A small peeler pulls the cover film off component tape by pinching it between a driven rubber tyre and a free roller on a sprung arm. Design the free roller.

Heights are from the lower shoulder of its spindle:
- Spindle: a fixed brass sleeve, 3 mm in diameter, 6.5 mm between its shoulders.
- Tyre: 11 mm in diameter, from 0.05 to 6.05 mm. With the nip closed, the two axes are 10.4 mm apart.
- On the tyre's axis sits a gear with a 13 mm tip diameter, starting at 6.15 mm. The roller must not touch it.
- Film: 5.4 mm wide, sometimes sticky.
- Nip force: 2.5 N, at film speeds below 100 mm/s.
- No lubrication; 1,200 a year.

With the axes 10.4 mm apart and an 11 mm tyre, a 10 mm roller presses 0.1 mm into the rubber, which closes the nip across the film.

The gear is the awkward neighbour. Its tip circle reaches to 3.9 mm from the roller's axis, so a full-diameter roller would run into it. The 10 mm face therefore stops after 5.8 mm, still wider than the film. A 6 mm hub carries on to 6.4 mm; it clears the gear by 0.9 mm and keeps the face from drifting up against it. That leaves 0.1 mm of end play between the shoulders.

Acetal runs dry on brass, and adhesive doesn't cling to it well. The 3.1 mm bore is loose enough to turn freely. Pressure on the sleeve is 2.5 / (3 × 6.4) = 0.13 MPa, which is very little. At 1,200 a year it is turned from bar, since a shape this simple doesn't repay a mould.

The part in FreeCAD (millimetres):

```python
"""Pinch roller. Its hub keeps it clear of the gear beside it."""

import FreeCAD as App
import Part
from FreeCAD import Vector

PINCH_D = 10
PINCH_SLEEVE = (3, 6.5)


def rod(d, low, high):
    """A cylinder on the z axis."""
    return Part.makeCylinder(d / 2, high - low, Vector(0, 0, low))


PINCH_FACE, PINCH_HUB, PINCH_L = 5.8, 6, PINCH_SLEEVE[1] - 0.1

roller = rod(PINCH_D, 0, PINCH_FACE)
roller = roller.fuse(rod(PINCH_HUB, 0, PINCH_L)).removeSplitter()
roller = roller.cut(rod(PINCH_SLEEVE[0] + 0.1, 0, PINCH_L))

result = roller
Part.show(result)
```
